Under a robot vacuum's floating brush deck goes a cover that keeps the roller and its end bearing in. Users take it off by hand to clear hair.

x runs from the deck's right end, y back from the roller's axis, z up from the floor.
- Deck: x 0 to 168, y ±31, underside z 6. At x 35 and 135, front and rear, it has slots 8.6 mm long between |y| 27 and 29.5. Above each slot's outer edge stands a ledge with its top at z 14.
- Roller: 40 mm in diameter, axis at z 20. Its blades run from x 14.5 to 161.5; its end discs are 26 mm across. Its end bearing sits at the right on a loose cap, whose foot is at z 6, x 0 to 4.4.
- A rubber strip, 150 x 6 x 1.5 mm, is to stand behind the roller and touch the floor.
- The robot's belly ahead is 10.2 mm up. Two skids on it, at x 67 and 115, reach down to z 7.5 between y -50 and -47.
- The deck tilts up about a pivot at y -52, z 30, and meets its stop at 6°.

Door strips 8 mm high must lift the deck, about 2.5 N, and once it is on its stop the robot too, 3.2 kg, not catch on it. 100,000 a year.

The guard is a 2 mm plate under the deck, moulded in ABS because its catches must bend many times without a separate spring.

A 157 x 32 mm window lets the blades through. At the plate's upper face the roller is 28.6 mm wide, so about 1.7 mm stays free on each side. The plate's closed right end holds the bearing up.

In front the plate turns up into a ramp whose underside rises from 4 to 8.1 mm over 11.5 mm. An 8 mm strip slides under it and lifts the deck. The tip alone clears such a strip by only 0.1 mm, but the skids ahead have by then lifted the robot by 0.5 mm. The deck meets its stop when the ramp's foot has risen by 2.4 of the 4 mm that it needs, so the strip then lifts the robot as well, by up to 1.6 mm. Even the robot's whole 31 N, spread along the ramp, would stress its foot by less than 5 MPa.

The ramp thins to 0.6 mm at its tip, whose top lies at z 8.7. When the deck is on its stop, that leaves 0.34 mm under the belly. A 0.9 mm tip would come within 0.04 mm, and moulding spread uses that up.

Four catches, 8 mm wide at the root, rise through the slots and hook over the ledges. They bend by about 0.5 mm over 8.7 mm, which strains their 1.1 mm roots by some 1.2 %. Their barbs have a sloped underside, so a firm pull frees them. A window beside each front catch lets the mould's core form the barb; the rear two stand at the plate's edge and need none. The catches bend at every cleaning, and a sharp inner corner at the plate would gather the strain, so that corner has a 0.5 mm radius; the slots leave 1.15 mm of room there.

The rubber strip stands in a slot 20 mm behind the axis.

CAD program (build123d, mm):

```python
"""Roller guard. Here x = 0 lies 91 mm in from the deck's right end, and y = 0 lies 18 mm behind the roller's axis; z is up from the floor."""

import math
from build123d import *

DRAFT = 0.6
PLAY = 0.2
BARB, CATCH_W = 0.5, 8
CATCH_ROOT, ROOT_R = 1.1, 0.5  # how thick the catches are at the plate, and the radius in their inner corner
SHUT_OFF = 4  # where the mould's halves shut on each other along the pull, they lean so much
ROLLER_Y = -18
ROLLER_X = (-86, 74)
DECK_X = (-91, 77)
DECK_Z = 6
DECK_FLANGE, DECK_CATCHES = (-49, 13), (-56, 44)
GUARD_NOSE = (-60, 8.7)  # stays clear of the belly when the deck is on its stop


def tan(angle):
    return math.tan(math.radians(angle))


def rect(x0, x1, y0, y1, r=0):
    with BuildSketch() as sketch:
        with Locations(((x0 + x1) / 2, (y0 + y1) / 2)):
            Rectangle(abs(x1 - x0), abs(y1 - y0))
        if isinstance(r, tuple):  # one radius at the left, one at the right
            fillet(sketch.vertices().group_by(Axis.X)[0], r[0])
            fillet(sketch.vertices().group_by(Axis.X)[-1], r[1])
        elif r:
            fillet(sketch.vertices(), r)
    return sketch.sketch


def window(x, y, width, height, r=0):
    return rect(x - width / 2, x + width / 2, y - height / 2, y + height / 2, r)


def polygon(*points, r=0):
    with BuildSketch() as sketch:
        with BuildLine():
            Polyline(*points, close=True)
        make_face()
        if r:
            fillet(sketch.vertices(), r)
    return sketch.sketch


def prism(sketch, start, end, taper=DRAFT, on=Plane.XY):
    """The sketch extruded from start to end along the plane's normal, narrowing on the way by the taper."""
    way = on.z_dir * math.copysign(1, end - start)
    solids = [Solid.extrude(face, way * abs(end - start)) for face in (on.offset(start) * sketch).faces()]
    if taper:
        sides = lambda solid: [face for face in solid.faces() if abs(face.normal_at().dot(way)) < 0.5]
        solids = [solid.draft(sides(solid), Plane(on.offset(start).origin, z_dir=way), taper) for solid in solids]
    return Part(solids)


def pad(sketch, start, end, taper=DRAFT, on=Plane.XY):
    add(prism(sketch, start, end, taper, on))


def pocket(sketch, start, end, taper=DRAFT, on=Plane.XY):
    add(prism(sketch, start, end, taper, on), mode=Mode.SUBTRACT)


def plate(sketch, start, end, on=Plane.XY):
    pad(sketch, start, end, 0, on)


def pierce(sketch, start, end, on=Plane.XY):
    pocket(sketch, start, end, 0, on)


def catch(foot, ledge, root=1.4, ramp=0, width=CATCH_W):
    """A tapering snap arm whose outer face stands on x = 0; its barb hooks outward over a ledge at that height. With a ramp under the barb it lets go on a pull."""
    lean, tip = (ledge - foot) * tan(DRAFT), ledge + ramp
    side = polygon((0, foot), (lean, ledge), (lean + BARB + PLAY, tip), (lean + BARB + PLAY, tip + 0.5), (-0.1, tip + 2.6), (0.25 - root, tip + 2.6), (-root, foot))
    return prism(side, -width / 2, width / 2, 0, Plane.XZ) & prism(window(0, 0, 8, width), foot, tip + 3, SHUT_OFF)


def barb_way(foot, barb, width=CATCH_W, reach=1):
    """The room under a catch's barb, open past its foot; its faces lean like the catch's sides."""
    tip = window(0, 0, 2 * reach, width - 2 * (barb - foot) * tan(SHUT_OFF))
    return prism(tip, barb, foot - 4, -SHUT_OFF) & prism(rect(0, 2 * width, -width, width), barb, foot - 4, 0)


SIDE = Plane.YZ  # sketches in y and z; its offsets run toward +x
LATCH_Z = 14
GUARD_RAMP = BARB + PLAY
GUARD_Y = (DECK_FLANGE[0] + 1.75, DECK_FLANGE[1] - 1.75)
LIP, LIP_Y = (150, DECK_Z, 1.5), 2  # it scrapes the floor


def guard_catches():
    return [Location((x, y, 0), (0, 0, turn)) for x in DECK_CATCHES for y, turn in zip(GUARD_Y, (-90, 90))]


NOSE_ROOT = DECK_FLANGE[0] + 0.5


def barb_windows():
    return [place * barb_way(DECK_Z, LATCH_Z + GUARD_RAMP) for place in guard_catches()]


(tip, top), sole = GUARD_NOSE, DECK_Z - 2
nose = polygon((NOSE_ROOT, sole), (NOSE_ROOT, DECK_Z), (NOSE_ROOT - 0.8, DECK_Z), (tip, top), (tip, top - 0.6))
with BuildPart() as guard:
    plate(rect(*DECK_X, NOSE_ROOT, GUARD_Y[1]), sole, DECK_Z)
    fillet(guard.edges().filter_by(Axis.Z).group_by(Axis.Y)[-1], 3)
    plate(nose, *DECK_X, SIDE)  # a sill lifts the deck by this ramp
    pierce(rect(ROLLER_X[0] + 2, ROLLER_X[1] - 1, ROLLER_Y - 16, ROLLER_Y + 16, 3) + window(sum(ROLLER_X) / 2, LIP_Y, LIP[0], LIP[2]), sole, DECK_Z)
    add(barb_windows(), mode=Mode.SUBTRACT)
    add([place * catch(DECK_Z, LATCH_Z, CATCH_ROOT, GUARD_RAMP) for place in guard_catches()])
    feet = [(place * Pos(-CATCH_ROOT, 0, DECK_Z)).position for place in guard_catches()]
    fillet([guard.edges().sort_by_distance(foot)[0] for foot in feet], ROOT_R)  # the catches bend at every cleaning

result = guard.part
```
